This sleeve drives the wrist's second axis. A pinion turns it at the rear; it turns an equal bevel gear in front. z runs forwards from where the two axes cross.

- Pinion: 18 teeth, module 1.5, 67.5 off axis, z −135 to −119, backlash 0.15.
- Bevel mate: 50 teeth, shafts at 120°, pitch radii 62 to 72, backlash 0.05.
- Carrying bearing: 120 × 136 × 8, z −65.5 to −57.5; an M115 × 1.5 nut, 11 long, clamps it from behind. Its fixed retaining ring has a 131 bore, and screw heads reach z −50.5.
- Inside: bearing 90 × 106 × 8, z −54 to −46, under a ring 117.6 across and 4 thick with eight M3 × 10 on a 112 circle. A 95 shaft turns within.

The sleeve enters its bearing from the front, the nut from the rear. Peak 160 N m, in grease. 120 a year.

Both gears in one piece save a joint where there is no room for one. The pinion's place fixes 72 spur teeth. At peak they take 160 / 0.054 = 3.0 kN on 14 mm, about 330 MPa at the root, so the steel is case-hardened 16MnCr5. It is turned, the spur teeth hobbed and the bevel teeth milled, then lapped with their mate.

Assembly sets the diameters. The spur gear is 111 across its tips, so it passes the 120 bearing and the M115 nut passes over it. The bearing seats against a 126 shoulder, which turns inside the 131 retaining ring. The bevel's back starts at z −49, 1.5 clear of the screw heads.

The 96 bore clears the inner shaft by 0.5. That leaves a neck 3.5 thick, where the torque gives only 3 MPa of shear. The inner bearing stands 0.2 out of its seat, so its ring clamps it.

The M115 and M3 threads get stop-off paste before carburising, or they would harden through and turn brittle.

The model, in CadQuery:

```python
"""Outer sleeve."""

import math
import cadquery as cq

BEND_ANGLE = 60
LEAD_IN = 0.5
PITCH = {3: 0.5, 4: 0.7, 5: 0.8, 6: 1, 8: 1.25, 10: 1.5, 12: 1.75, 16: 2}
SPUR_MODULE = 1.5
SLEEVE_TEETH = 72
GEAR_Z = {4: (-114, -99), 5: (-134, -120), 6: (-152, -138)}
BEVEL_5 = (50, 62, 72)
WRIST_BACKLASH = 0.06  # of the spur gears in the wrist, whose pinions are crowned and honed
SLEEVE_BACKLASH = 0.15  # of the sleeves' spur meshes as hobbed: the sleeves grow and go out of round in the quench
BEVEL_DEPTH, BEVEL_BACKLASH = (0.8, 1.1), 0.05  # stub teeth: addendum and dedendum in modules; the pairs are lapped together after hardening
RING_W = 8  # width of the slim crossed roller bearings
BEARING_90 = (45, 53)
BEARING_120 = (60, 68)
SLEEVE_BEARING_Z = -65.5
INNER_BEARING_Z = -54
SHOULDER_IN, SHOULDER_OUT = 3, 2.5  # how far a shoulder laps a bearing's inner and outer ring
NIP = 0.2  # a clamped ring stands this far out of its seat


def sin(degrees):
    return math.sin(math.radians(degrees))


def cos(degrees):
    return math.cos(math.radians(degrees))


def tan(degrees):
    return math.tan(math.radians(degrees))


def polar(r, angle):
    return (r * cos(angle), r * sin(angle))


def half_section(profile, chamfer_by):
    """The corners of a profile [(r, z), ...], its square outside corners chamfered."""
    points = [cq.Vector(r, z, 0) for r, z in profile]
    hand = sum(a.cross(b).z for a, b in zip(points, points[1:] + points[:1]))
    corners = []
    for k, p in enumerate(points):
        back, on = points[k - 1] - p, points[(k + 1) % len(points)] - p
        square = abs(back.normalized().dot(on.normalized())) < 0.2 and on.cross(back).z * hand > 0
        if square and min(back.Length, on.Length) > 2.9 * chamfer_by:
            for way in (back, on):
                corner = p + way.normalized() * chamfer_by
                corners.append((corner.x, corner.y))
        else:
            corners.append(profile[k])
    return corners


def turn(profile):
    """Revolves a profile about the z axis."""
    return cq.Workplane("XZ").polyline(profile).close().revolve(360, (0, 0, 0), (0, 1, 0))


def tapped_hole(d, depth):
    """The tool for a blind thread, down from the origin; it ends in the point of a 140 degree drill."""
    core = round(d - PITCH[d] + 0.02, 1) / 2
    deep = depth + 2 * PITCH[d]
    return turn([(0, 0), (d / 2, 0), (d / 2, -depth), (core, -depth), (core, -deep), (0, -deep - core * tan(20))])


def involute(teeth, module, r, thinner):
    """Half the angle that a 20 degree tooth takes at radius r."""
    base = teeth * module / 2 * cos(20)
    roll = math.acos(min(1, base / r))
    return math.degrees((math.pi * module / 2 - thinner) / (teeth * module) + tan(20) - math.radians(20) - math.tan(roll) + roll)


def gear_outline(plane, teeth, module, addendum, dedendum, thinner):
    """A spur gear with a tooth on +x."""
    pitch_r = teeth * module / 2
    root, tip = pitch_r - dedendum * module, pitch_r + addendum * module
    middle = (root + tip) / 2
    foot, flank, land = (involute(teeth, module, r, thinner) for r in (root, middle, tip))
    step = 360 / teeth
    gear = plane.moveTo(*polar(root, -foot))
    for k in range(teeth):
        at = k * step
        gear = (
            gear.threePointArc(polar(middle, at - flank), polar(tip, at - land))
            .threePointArc(polar(tip, at), polar(tip, at + land))
            .threePointArc(polar(middle, at + flank), polar(root, at + foot))
            .threePointArc(polar(root, at + step / 2), polar(root, at + step - foot))
        )
    return gear.close()


def hob(teeth, module, z0, z1, backlash):
    """The tooth gaps to cut into a blank; each of two mates gives half the backlash."""
    plane = cq.Workplane("XY", origin=(0, 0, z0))
    gear = gear_outline(plane, teeth, module, 1.1, 1.25, backlash / 2).extrude(z1 - z0)
    return cq.Workplane("XY", origin=(0, 0, z0)).circle(module * (teeth / 2 + 2)).extrude(z1 - z0).cut(gear)


def tip_r(teeth, module):
    return module * (teeth / 2 + 1)


CONE = 90 - BEND_ANGLE / 2


def on_cone(teeth, r, height):
    """(r, z) of the point that stands so many modules over the pitch cone at pitch radius r."""
    lift = height * 2 * r / teeth
    return (r + lift * cos(CONE), -r / tan(CONE) + lift * sin(CONE))


def bevel_face(teeth, small, large):
    """The tips from the large end to the small one, and on down the inner cone."""
    return [on_cone(teeth, large, BEVEL_DEPTH[0]), on_cone(teeth, small, BEVEL_DEPTH[0]), on_cone(teeth, small, -BEVEL_DEPTH[1] - 0.2)]


def flank_point(teeth, large, r, height):
    """On the +y flank of the gap on +x. The flank is the involute of the spur gear that the back cone unrolls to."""
    unrolled, (radius, z) = teeth / cos(CONE), on_cone(teeth, r, height)
    half_gap = 180 / unrolled - involute(unrolled, 1, unrolled / 2 + height, BEVEL_BACKLASH / 2 * teeth / (2 * large))
    return cq.Vector(*polar(radius, half_gap / cos(CONE)), z)


def tooth_gap(teeth, large, r):
    """The section of the gap on +x at pitch radius r."""
    heights = (-BEVEL_DEPTH[1], 0, BEVEL_DEPTH[0] + 0.2)
    left = [flank_point(teeth, large, r, height) for height in heights]
    right = [cq.Vector(p.x, -p.y, p.z) for p in left]
    return cq.Wire.assembleEdges([
        cq.Edge.makeLine(right[0], left[0]),
        cq.Edge.makeThreePointArc(*left),
        cq.Edge.makeLine(left[2], right[2]),
        cq.Edge.makeThreePointArc(*reversed(right)),
    ])


def bevel_gaps(teeth, small, large, first_gap=0):
    ends = [tooth_gap(teeth, large, r) for r in (small - 1.5, large + 4)]
    gap = cq.Solid.makeLoft(ends, True)
    turns = [cq.Location(cq.Vector(0, 0, 0), cq.Vector(0, 0, 1), (k + first_gap) * 360 / teeth) for k in range(teeth)]
    return cq.Workplane("XY").newObject([gap.moved(place) for place in turns])


INNER_FRONT = INNER_BEARING_Z + RING_W  # the face of a 90 bearing toward its gear
INNER_SHOULDER_R, OUTER_SHOULDER_R = BEARING_90[0] + SHOULDER_OUT, BEARING_90[1] - SHOULDER_OUT
SLEEVE_FRONT = SLEEVE_BEARING_Z + RING_W

LARGE_TIPS, LARGE_RECESS_R, DRIVING_BACK = bevel_face(*BEVEL_5), 59.8, -49
LARGE_FACE = [*LARGE_TIPS, (LARGE_RECESS_R, LARGE_TIPS[2][1])]
SLEEVE_TIP_R, SLEEVE_NECK_R, SLEEVE_BORE_R = tip_r(SLEEVE_TEETH, SPUR_MODULE), 51.5, INNER_SHOULDER_R + 0.5
NUT_THREAD = (115, 1.5)
NUT_Z = (SLEEVE_BEARING_Z - 11, SLEEVE_BEARING_Z)
NUT_RELIEF = (NUT_THREAD[0] / 2 - 1.2, SLEEVE_BEARING_Z + NIP - 3, SLEEVE_BEARING_Z + NIP)
OUTER_SLEEVE = [(SLEEVE_BORE_R, GEAR_Z[5][0]), (SLEEVE_TIP_R, GEAR_Z[5][0]), (SLEEVE_TIP_R, GEAR_Z[5][1]), (SLEEVE_NECK_R, GEAR_Z[5][1]), (SLEEVE_NECK_R, NUT_Z[0]),
                (NUT_THREAD[0] / 2, NUT_Z[0]), (NUT_THREAD[0] / 2, NUT_RELIEF[1]), NUT_RELIEF[:2], NUT_RELIEF[::2], (BEARING_120[0], NUT_RELIEF[2]), (BEARING_120[0], SLEEVE_FRONT),
                (BEARING_120[0] + SHOULDER_IN, SLEEVE_FRONT), (BEARING_120[0] + SHOULDER_IN, DRIVING_BACK), (LARGE_TIPS[0][0], DRIVING_BACK), *LARGE_FACE,
                (LARGE_RECESS_R, INNER_FRONT - NIP), (BEARING_90[1], INNER_FRONT - NIP), (BEARING_90[1], INNER_BEARING_Z), (OUTER_SHOULDER_R, INNER_BEARING_Z),
                (OUTER_SHOULDER_R, INNER_BEARING_Z - 2), (SLEEVE_BORE_R, INNER_BEARING_Z - 2)]


def make_outer_sleeve():
    thread = tapped_hole(3, 7).val()
    sleeve_clamp = (
        cq.Workplane("XY", origin=(0, 0, INNER_FRONT - NIP))
        .polarArray(56, 0, 360, 8)
        .eachpoint(lambda place: thread.moved(place), True)
    )
    return (
        turn(half_section(OUTER_SLEEVE, LEAD_IN))
        .cut(sleeve_clamp)
        .cut(hob(SLEEVE_TEETH, SPUR_MODULE, *GEAR_Z[5], 2 * SLEEVE_BACKLASH - WRIST_BACKLASH))
        .cut(bevel_gaps(*BEVEL_5, first_gap=0.5))
    )


result = make_outer_sleeve()
```
